A drone's boom has a round aluminium spine, 50 mm in diameter and thinner at the tail, that takes all the load. Design the fairing for its lower half. One design must serve both booms, so 120 a year.

x runs aft from the fuselage's nose, on the spine's axis. The spine is 50 mm in diameter up to x 1735, and 40 mm from x 1747 on. The fairing may start anywhere ahead of the front motor. It ends at x 2040, bonded to a neck of 45.6 mm that is followed by a 49 mm collar. An upper skin meets it in the plane through the axis.

Upright motor posts, 70 mm in diameter, pass through at x 312 and 1678 and end 41 and 42 mm below the axis. Motor leads of 4.5 mm lie along the spine and come out below at x 378 and 1612 through 20 mm bushes.

Plywood formers, bonded inside both skins, slide on the spine and hold the skins off it. Those of the lower skin stand at x 540, 850, 1190 and 1430.

In the sun the skin grows 1.6 mm a metre more than the spine. It stands in rotor wash and rain.

Because the spine does the work, the skin is only a fairing: 1 mm thermoformed polycarbonate, painted. It is symmetrical left to right, so one tool serves both booms. The section is widest at the seam and leans in by 2° for release.

Most of its length is 64 mm wide. That leaves 6 mm beside the spine, and more at 45° because the section is squarish, so the leads lie there. It swells to 92 mm round each post and closes to a round nose at x 222. At the tail it becomes round to meet the 49 mm collar.

Bonding it only at the tail end lets it grow forward. From there to the front post is 1.72 m, so it moves 2.8 mm. The front post therefore gets a slot 76 mm long, with 3 mm at each end. The rear one moves 0.6 mm and has 72 mm. Both slots are 70.5 mm wide.

The part in build123d (millimetres):

```python
"""Lower boom skin."""

import math
from bisect import bisect
from functools import cache
from itertools import accumulate
from build123d import *

SIDES = (-1, 1)  # left, right
SEAM = 0.09  # each skin stops this far from its parting plane
DRAFT, OVERRUN = 2, 3  # a half body leans in by DRAFT, and starts OVERRUN beyond its parting plane
SPACER_L = 12
INCIDENCE = 2
DIHEDRAL = 1
WING_HEIGHT = 436
ROOT_Y = 220
TIP_Y = 2300
ROOT_NOSE, ROOT_CHORD, TIP_NOSE, TIP_CHORD = 810, 390, 862, 260
WING_FOIL = (0.14, 0.02)
SKIN, EDGE = 1.0, 0.3  # a trailing edge is 2 x (skin + EDGE) thick
SPAR_X = 950
SPAR_Z = 6.3
SPAR = 30
REAR_SPAR_X = 1095
REAR_SPAR_Z = 3.9
REAR_SPAR = 15
BOOM_Y = 779
BOOM = [(222, 2, -2, 2, 2), (225, 10, -10, 8, 2), (233, 19, -19, 16, 2.1), (248, 30, -28, 26, 2.3), (277, 41, -38, 37, 2.5), (312, 46, -41, 40, 2.5), (370, 39, -40, 35, 2.5),
        (440, 33, -35, 31, 2.5), (510, 32, -34, 30, 2.5), (720, 32, -34, 30, 2.5), (770, 32, -34, 34, 2.5), (810, 32, -34, 43, 2.5), (845, 32, -34, 56, 2.5),
        (890, 32, -34, 67, 2.5), (1000, 32, -34, 70, 2.5), (1110, 32, -34, 69, 2.5), (1180, 32, -34, 54, 2.5), (1250, 32, -34, 39, 2.5), (1330, 32, -34, 30, 2.5),
        (1460, 32, -34, 30, 2.5), (1550, 34, -36, 35, 2.5), (1620, 41, -40, 43, 2.5), (1678, 46, -42, 47, 2.5), (1740, 41, -36, 42, 2.5), (1820, 31, -28, 33, 2.4),
        (1930, 26, -25, 27, 2.2), (2000, 24.5, -24.5, 24.5, 2.2), (2070, 24.5, -24.5, 24.5, 2.2)]
BOOM_WALL, BOOM_END, PYLON_GAP = 1.0, 2040, 0.7
CANT = 4  # each boom is rolled outward, so that its rotors help to yaw
FRONT_X, REAR_X = 312, 1678
POST_D = 70
SADDLE_TOP = 47
POST_SLOTS = {FRONT_X: 76, REAR_X: 72}
LEAD_HOLE, LEAD_X = 20, (FRONT_X + 66, REAR_X - 66)


def sin(degrees):
    return math.sin(math.radians(degrees))


def cos(degrees):
    return math.cos(math.radians(degrees))


def tan(degrees):
    return math.tan(math.radians(degrees))


def block(x0, x1, y0, y1, z0, z1):
    return Solid.make_box(abs(x1 - x0), abs(y1 - y0), abs(z1 - z0), Plane((min(x0, x1), min(y0, y1), min(z0, z1))))


def spline(points, **more):
    return Edge.make_spline([Vector(p) for p in points], parameters=list(range(len(points) + bool(more.get("periodic")))), **more)


def closed(curve):
    return Wire([curve, Edge.make_line(curve @ 1, curve @ 0)])


def blend(rows, count, grade=1.0):
    """Rows at gentle steps, on curves that pass through the given ones and never overshoot them."""
    steps = [math.hypot(b[0] - a[0], max(abs(v - u) for u, v in zip(a[1:4], b[1:4]))) for a, b in zip(rows, rows[1:])]
    rates = [[(v - u) / h for u, v in zip(a, b)] for a, b, h in zip(rows, rows[1:], steps)]
    slopes = [rates[0], *([2 * p * q / (p + q) if p * q > 0 else 0 for p, q in zip(a, b)] for a, b in zip(rates, rates[1:])), rates[-1]]
    run, out = [0, *accumulate(steps)], []
    for i in range(count):
        s = run[-1] * (i / (count - 1)) ** grade
        k = min(bisect(run, s) - 1, len(steps) - 1)
        t, h = (s - run[k]) / steps[k], steps[k]
        out.append([(1 + 2 * t) * (1 - t) ** 2 * a + t * (1 - t) ** 2 * h * p + t * t * (3 - 2 * t) * b + t * t * (t - 1) * h * q
                    for a, b, p, q in zip(rows[k], rows[k + 1], slopes[k], slopes[k + 1])])
    return out


def inset_rows(rows, inset):
    """The rows of the surface that lies so far inside."""
    out = []
    for k, (x, half, low, high, n) in enumerate(rows):
        a, b = rows[max(k - 1, 0)], rows[min(k + 1, len(rows) - 1)]
        slopes = [way * (b[i] - a[i]) / (b[0] - a[0]) for i, way in ((1, 1), (2, -1), (3, 1))]
        shift = inset * math.sin(sum(map(math.atan, slopes)) / 3)
        less = [inset * math.hypot(1, m) - m * shift for m in slopes]
        out.append((x + shift, half - less[0], low + less[1], high - less[2], n))
    return out


@cache
def boom_rows(inset=0.0, count=76):
    return [(*row, 0) for row in inset_rows(blend(BOOM, count, 1.3), inset)]


def row_at(rows, x):
    k = bisect([row[0] for row in rows], x)
    share = (x - rows[k - 1][0]) / (rows[k][0] - rows[k - 1][0])
    return [u + (v - u) * share for u, v in zip(rows[k - 1], rows[k])]


def arch(row, side, count=14):
    """Half a section, from beyond the parting line over the top (side 1) or the bottom (side -1)."""
    x, half, low, high, n, mid = row
    foot = mid - side * OVERRUN
    rise = (high if side > 0 else low) - foot
    lean = min(tan(DRAFT) * abs(rise), half / 2)
    ups = [(cos(k * 0.9), sin(k * 0.9) ** (2 / n) if 0 < k < 200 else 0) for k in range(201)]
    fine = [((half - lean * up) * math.copysign(abs(out) ** (2 / n), out), foot + rise * up) for out, up in ups]
    run = [0, *accumulate(map(math.dist, fine, fine[1:]))]
    rows = [(s, *p) for s, p in zip(run, fine)]
    points = [fine[0], *(row_at(rows, run[-1] * k / count)[1:] for k in range(1, count)), fine[-1]]
    return spline([(x, y, z) for y, z in points], tangents=[Vector(0, -lean, way * rise).normalized() * run[-1] / count for way in (1, -1)], scale=False)


def half_body(rows, side):
    return Solid.make_loft([closed(arch(row, side)) for row in rows])


@cache
def boom(side, inset=0.0):
    return half_body(boom_rows(inset), side)


def foil_point(u, chord, foil, skin=SKIN, inset=0.0):
    """(x, z) on an aerofoil: u is -1 under the trailing edge, 0 at the nose and 1 over the trailing edge."""
    def on(u):
        s = u * u
        half = 5 * foil[0] * chord * (0.2969 * abs(u) - 0.126 * s - 0.3516 * s ** 2 + 0.2843 * s ** 3 - 0.1036 * s ** 4) + (skin + EDGE) * s
        return s * (chord - skin), math.copysign(half, u) + 4 * foil[1] * chord * s * (1 - s) * (1.2 - 0.45 * s)
    (x, z), (x0, z0), (x1, z1) = on(u), on(u - 1e-4), on(u + 1e-4)
    step = math.hypot(x1 - x0, z1 - z0)
    return x + inset * (z1 - z0) / step, z - inset * (x1 - x0) / step


def shares(stop):
    return [math.sqrt(stop) * k / 14 for k in range(-14, 15)]


def foil_wire(nose, chord, foil, skin=SKIN, inset=0.0, stop=1.0):
    """An aerofoil in the XZ plane with its nose at x = nose; a hollow one ends at the share stop of the chord."""
    points = [(nose + x, 0, z) for x, z in (foil_point(u, chord, foil, skin, inset) for u in shares(stop))]
    if inset:
        return closed(spline(points))
    return Wire([spline(points), spline([points[-1], (nose + chord, 0, 0), points[0]])])


def wing_plan(y):
    """Leading edge and chord at a station of the span."""
    share = (y - ROOT_Y) / (TIP_Y - ROOT_Y)
    return ROOT_NOSE + (TIP_NOSE - ROOT_NOSE) * share, ROOT_CHORD + (TIP_CHORD - ROOT_CHORD) * share


def wing_body(side, y0, y1, inset=0.0):
    return Solid.make_loft([Pos(0, side * y, 0) * foil_wire(*wing_plan(y), WING_FOIL, inset=inset) for y in (y0, y1)], ruled=True)


AIR = Pos(ROOT_NOSE, 0, WING_HEIGHT) * Rot(0, INCIDENCE, 0) * Pos(-ROOT_NOSE, 0, 0)
RAISED = {s: Pos(0, s * ROOT_Y, 0) * Rot(s * DIHEDRAL, 0, 0) * Pos(0, -s * ROOT_Y, 0) for s in SIDES}  # in AIR
WING = {s: AIR * RAISED[s] for s in SIDES}
SEATS = [(SPAR_X, SPAR_Z - SPAR / 2 - SPACER_L), (REAR_SPAR_X, REAR_SPAR_Z - REAR_SPAR / 2 - SPACER_L)]  # of the saddles, in WING
SADDLES = {s: [WING[s] * Pos(x, s * BOOM_Y, z) * Rot(0, -INCIDENCE, 0) * Pos(0, 0, -SADDLE_TOP) for x, z in SEATS] for s in SIDES}
AXIS_Y, AXIS_Z = tuple(SADDLES[1][0].position)[1:]
BOOMS = {s: Pos(0, s * AXIS_Y, AXIS_Z) * Rot(-s * CANT, 0, 0) for s in SIDES}


def boom_holes():
    """x, length and width of the holes for the motor posts and the motors' leads."""
    return [*((x, length, POST_D + 0.5) for x, length in POST_SLOTS.items()), *((x, LEAD_HOLE, LEAD_HOLE) for x in LEAD_X)]


def wing_over_boom(side):
    """The wing, a little enlarged, in the boom's frame."""
    return BOOMS[side].inverse() * WING[side] * wing_body(side, BOOM_Y - 80, BOOM_Y + 80, -PYLON_GAP)


@cache
def make_boom_skin(face, side=0):
    """The upper skins rise into a pylon, which is trimmed to the wing."""
    with BuildPart() as skin:
        add(boom(face) & block(0, BOOM_END, -60, 60, face * SEAM, face * 100))
        add(boom(face, BOOM_WALL), mode=Mode.SUBTRACT)
        with BuildSketch():
            for x, length, width in boom_holes():
                with Locations((x, 0)):
                    SlotOverall(length, width) if length > width else Circle(width / 2)
        extrude(amount=80, both=True, mode=Mode.SUBTRACT)
        if face > 0:
            add(wing_over_boom(side), mode=Mode.SUBTRACT)
    return skin.part


result = make_boom_skin(-1)
```
